An insertion head hangs on this bar above a moving circuit board. Positions are from mid-span, mid-height and the middle of the bar's depth.

- Side plates: inner faces 460 mm apart. At each end, M6 screws 15 mm before and behind the middle, and 6 mm dowels 9 mm above and below it, held tight in this part and projecting 24 mm.
- Head plate, on the back face 25 mm behind: M6 screws at 46 and 104 mm right, 8.5 mm above and below; 6 mm dowels at 57 and 93 mm right, entering 8 mm.
- A cable clip on the front face: M4, 165 mm left, 9.5 mm up.
- The head works 60 mm right and 85 mm behind, and may push back with 100 N. It may shift by no more than 0.05 mm.
- Room: the top is level with the side plates; parts on the board pass 36 mm below that.
- 40 bars a year.

Stiffness decides the section, since the head overhangs by 85 mm and both bends and twists the bar. I use nearly all the height there is: 35 mm, with a depth of 50 mm, in 6061-T6.

At 100 N the bar bends by 100 × 460³/(48 × 69,000 × 178,600) = 0.016 mm. The 8.5 N m of twist adds about 0.007 mm at the head. A bar 20 mm high would move about 0.12 mm in all, more than is allowed.

It is milled all over. The length, the head's seat and the head's dowel holes come from one set-up, so the head stands square to the side plates. The dowel holes are reamed 11 mm deep. The M6 threads are 14 mm deep in the ends and 16 mm under the head plate.

CAD program (FreeCAD, mm):

```python
"""Bridge. The origin is at mid-span and mid-depth on the underside, 17.5 below the brief's datum; x points right, y to the back and z up."""

import FreeCAD as App
import Part
from FreeCAD import Vector
from math import ceil

LEFT, RIGHT, NEAR, FAR = Vector(-1, 0, 0), Vector(1, 0, 0), Vector(0, -1, 0), Vector(0, 1, 0)
PITCH = {4: 0.7, 6: 1}


def spots(way, points):
    """Places on a face whose outward normal is way."""
    return [(Vector(*point), way) for point in points]


def grid(xs, ys, zs):
    return [(x, y, z) for x in xs for y in ys for z in zs]


def about(middle, half):
    return middle - half, middle + half


def hole(places, d, depth):
    return [Part.makeCylinder(d / 2, depth, point, -way) for point, way in places]


def tapped(places, size, depth):
    """A blind thread; its core hole goes three pitches further."""
    return hole(places, size, depth) + hole(places, round(size - PITCH[size], 2), depth + 3 * PITCH[size])


def thread_depth(size, length, grip, sunk=0):
    """Full thread: a pitch and a half past the tip."""
    return ceil(2 * (length + sunk - grip + 1.5 * PITCH[size])) / 2


WORK_X = 60
RISER_X = -165
INSIDE_X = 230
SIDE_T = 24
DECK_Z = 1041
OUTSIDE_X = INSIDE_X + SIDE_T
BRIDGE_W, BRIDGE_H = 50, 35  # fitted parts up to 18 high pass under it


def from_both_sides(x, ys, zs):
    return spots(LEFT, grid([-x], ys, zs)) + spots(RIGHT, grid([x], ys, zs))


BRIDGE_SCREWS = from_both_sides(INSIDE_X, about(0, 15), [BRIDGE_H / 2])
BRIDGE_DOWELS = from_both_sides(OUTSIDE_X, [0], about(BRIDGE_H / 2, 9))

CLAMP_T = 8
CLAMP_REACH = 30
RISER_Z = DECK_Z + 22
CLAMP_SCREWS = spots(NEAR, [(RISER_X, -BRIDGE_W / 2, RISER_Z - CLAMP_REACH - (DECK_Z - BRIDGE_H))])
HEAD_PLATE_T = 12
HEAD_PLATE_SCREWS = spots(FAR, grid((WORK_X - 14, WORK_X + 44), [BRIDGE_W / 2], about(BRIDGE_H / 2, 8.5)))
HEAD_PLATE_DOWELS = spots(FAR, grid(about(WORK_X + 15, 18), [BRIDGE_W / 2 + HEAD_PLATE_T], [BRIDGE_H / 2]))

part = Part.makeBox(2 * INSIDE_X, BRIDGE_W, BRIDGE_H, Vector(-INSIDE_X, -BRIDGE_W / 2, 0))
holes = tapped(BRIDGE_SCREWS, 6, thread_depth(6, 30, SIDE_T, 6.5))
holes += tapped(HEAD_PLATE_SCREWS, 6, thread_depth(6, 20, HEAD_PLATE_T, 6.5))
holes += tapped(CLAMP_SCREWS, 4, thread_depth(4, 16, CLAMP_T))
holes += hole(BRIDGE_DOWELS, 6, 32 + 3)
holes += hole(HEAD_PLATE_DOWELS, 6, 20 + 3)

for cutter in holes:
    part = part.cut(cutter)

result = part.removeSplitter()
Part.show(result)
```
